A rubber-tipped screw sets the exact end of a swivel motion. It runs in an M8 x 1 thread 7.4 mm long, from the holder's inner face at 0 to its outer face, where a lock nut 3 mm thick sits. The rubber buffer's head is 5.6 mm across and 2.4 mm long; its tip stands 0.95 mm proud of the inner face, and its shoulder rests on the screw's end. The buffer's stem is 4 mm across and 4 mm long, with a snap bead of 4.6 mm over its last millimetre. A lever strikes it with about 80 N steadily and 180 N at impact. The user must be able to turn the screw in by 2 mm from there with a 2.5 mm hexagon key, the nut staying fully engaged. With two in each module, 3,000 a year are required.

The length comes from the adjustment. The screw's end lies 1.45 mm inside the holder and the nut's top is at 10.4 mm. With 2 mm of trim and about 1 mm to spare, the screw is 12 mm long.

The buffer's socket is 4 mm across and 4 mm deep, and its last millimetre is opened to 4.7 mm so that the bead snaps in. The head's shoulder rests on the end face and the stem, as long as the socket is deep, on its floor, so both carry the load; the bead only keeps the buffer in. A 1.5 mm hole right through lets the trapped air out as the buffer is pushed in.

From the other end, a hexagon of 2.54 mm is broached 3.5 mm deep into a drilled hole 5 mm deep, which gives the chips room. About 2.5 mm of solid metal remain between the two sockets, apart from the vent.

It is a plain turned part in 303 stainless, threaded on the bar and parted off, with 0.7 mm chamfers at both ends.

The model, in OpenSCAD:

```openscad
// Stop screw. z = 0 is the end that carries the buffer, 1.45 mm in from the holder's inner face; z runs toward the lock nut.

$fn = 96;

DRILL_POINT = 140;
STOP_D = 8;
STOP_L = 12;
STOP_CHAMFER = 0.7;
STOP_SOCKET = 2.5;
STOP_SOCKET_AF = STOP_SOCKET + 0.04;
STOP_SOCKET_DEPTH = 3.5;
STOP_SOCKET_DRILL = 5;
BUFFER_SEAT_D = 4;
BUFFER_SINK = 4;
BUFFER_BEAD_D = 4.6;
BUFFER_BEAD_W = 1;
VENT_D = 1.5;
BUFFER_GROOVE_D = BUFFER_BEAD_D + 0.1;
eps = 0.01;

module stop_out() {
    r = STOP_D / 2;
    c = STOP_CHAMFER;
    rotate_extrude()
        polygon([
            [0, 0], [r - c, 0], [r, c],
            [r, STOP_L - c], [r - c, STOP_L], [0, STOP_L]
        ]);
}

module buffer_seat() {
    translate([0, 0, -eps])
        cylinder(d = BUFFER_SEAT_D, h = BUFFER_SINK + eps);
    translate([0, 0, BUFFER_SINK - BUFFER_BEAD_W])
        cylinder(d = BUFFER_GROOVE_D, h = BUFFER_BEAD_W);
}

module vent() {
    translate([0, 0, -eps])
        cylinder(d = VENT_D, h = STOP_L + 2 * eps);
}

// A hexagon socket over a drilled hole with the drill's point.
module socket() {
    r = STOP_SOCKET / 2;
    floor_z = STOP_L - STOP_SOCKET_DRILL;
    rotate_extrude()
        polygon([
            [0, floor_z - r / tan(DRILL_POINT / 2)],
            [r, floor_z], [r, STOP_L + eps], [0, STOP_L + eps]
        ]);
    translate([0, 0, STOP_L - STOP_SOCKET_DEPTH])
        cylinder(d = STOP_SOCKET_AF / cos(30), h = STOP_SOCKET_DEPTH + eps, $fn = 6);
}

difference() {
    stop_out();
    buffer_seat();
    vent();
    socket();
}
```
